A welding robot carries its own wire: a spool of Ø300, up to 103 wide and 15.7 kg, turning on a spindle that this part holds on the turret's left side. From the centre and face of the turret's pad, which has four M8 threads 80 × 56 mm apart, the spindle's axis lies 182 behind and 159 above; the spindle has three M8 threads on Ø36, and the spool's middle should run about 65 out from the pad. The wire leaves upward into a conduit coupling 287 behind, 339 above and 65.5 out, which sits in an insulating bush of Ø18 because the wire is live. It swings with the turret among sparks, and 500 are made a year.

The spool hangs out from the pad, so bending and twist of the sheet decide its thickness. 15.7 kg × 9.81 × 0.065 m ≈ 10 N m, taken wholly as bending on the arm's narrowest 84 mm, gives about 20 MPa in 6 mm sheet, which leaves room for the jerks of the turret. I use S355, laser-cut and painted.

One blank does both jobs. A broad arm rises from the pad to the spindle and runs on into a mast 60 wide. At its top a single bend, 8 mm inside radius, turns the sheet outward into a tab that reaches 86 from the pad's face and brings the coupling over the middle of the spool's width. The tab's hole is 18.5, for the bush. The seven screw holes are 9 mm; the spindle's screws enter from behind, so their heads stay clear of the spool.

The part in CadQuery (millimetres):

```python
"""Spool bracket, where it stands on the robot: x forward, y to the left, z up, from the floor at the turret's axis.
The centre of the pad's face is at (-18, 230, 236)."""

import math
import cadquery as cq


def polar(radius, angle, centre=(0, 0)):
    return centre[0] + radius * math.cos(math.radians(angle)), centre[1] + radius * math.sin(math.radians(angle))


def circle_of(d, count, first=0, centre=(0, 0)):
    return [polar(d / 2, first + 360 * k / count, centre) for k in range(count)]


def grid(width, height, centre=(0, 0)):
    return [(centre[0] + u * width / 2, centre[1] + v * height / 2) for u, v in ((1, 1), (-1, 1), (-1, -1), (1, -1))]


CLEAR = {3: 3.4, 4: 4.5, 5: 5.5, 6: 6.6, 8: 9, 10: 11, 12: 13.5}
LEFT_PAD = 230
SPOOL_PAD_SCREWS = grid(80, 56, (-18, 236))
SPOOL_AT = (-200, 395)
SPOOL_WIDTH = 103
SPINDLE_COLLAR = 8
BRACKET_THICK, BRACKET_BEND = 6, 8
MAST_FROM, MAST_TO, MAST_TOP, MAST_TAB = -335, -275, 575, 86
COUPLING_AT = ((MAST_FROM + MAST_TO) / 2, LEFT_PAD + BRACKET_THICK + SPINDLE_COLLAR + SPOOL_WIDTH / 2)  # over the spool's middle
COUPLING_BUSH_D = 18
SPOOL_ARM = [(36, 194, 10), (36, 278, 10), (-70, 278, 40), (-140, 420, 40), (MAST_TO, 480, 30)]
SPOOL_HEEL = [(MAST_FROM, 400, 60), (-110, 194, 50)]
SPINDLE_SCREWS = circle_of(36, 3, 90, SPOOL_AT)

# upright plate with its screw holes
corners = [*SPOOL_ARM, (MAST_TO, MAST_TOP, 0), (MAST_FROM, MAST_TOP, 0), *SPOOL_HEEL]
bracket = (
    cq.Workplane("XZ", origin=(0, LEFT_PAD, 0))
    .polyline([(x, z) for x, z, r in corners])
    .close()
    .pushPoints(SPOOL_PAD_SCREWS + SPINDLE_SCREWS)
    .circle(CLEAR[8] / 2)
    .extrude(-BRACKET_THICK)
)
for x, z, r in corners:
    if r:
        corner = cq.selectors.NearestToPointSelector((x, LEFT_PAD + BRACKET_THICK / 2, z))
        bracket = bracket.edges("|Y").edges(corner).fillet(r)

# tab over the spool, with the coupling's hole
mast_middle = (MAST_FROM + MAST_TO) / 2
tab = (
    cq.Workplane("XY", origin=(mast_middle, LEFT_PAD, MAST_TOP - BRACKET_THICK))
    .box(MAST_TO - MAST_FROM, MAST_TAB, BRACKET_THICK, centered=(True, False, False))
    .edges("|Z and >Y")
    .fillet(8)
    .faces(">Z")
    .workplane(origin=(*COUPLING_AT, MAST_TOP))
    .hole(COUPLING_BUSH_D + 0.5)
)
bracket = bracket.union(tab)

# the bend between them, inside and outside
inside = (mast_middle, LEFT_PAD + BRACKET_THICK, MAST_TOP - BRACKET_THICK)
outside = (mast_middle, LEFT_PAD, MAST_TOP)
bracket = bracket.edges("|X").edges(cq.selectors.NearestToPointSelector(inside)).fillet(BRACKET_BEND)
bracket = bracket.edges("|X").edges(cq.selectors.NearestToPointSelector(outside)).fillet(BRACKET_BEND + BRACKET_THICK)

result = bracket
```
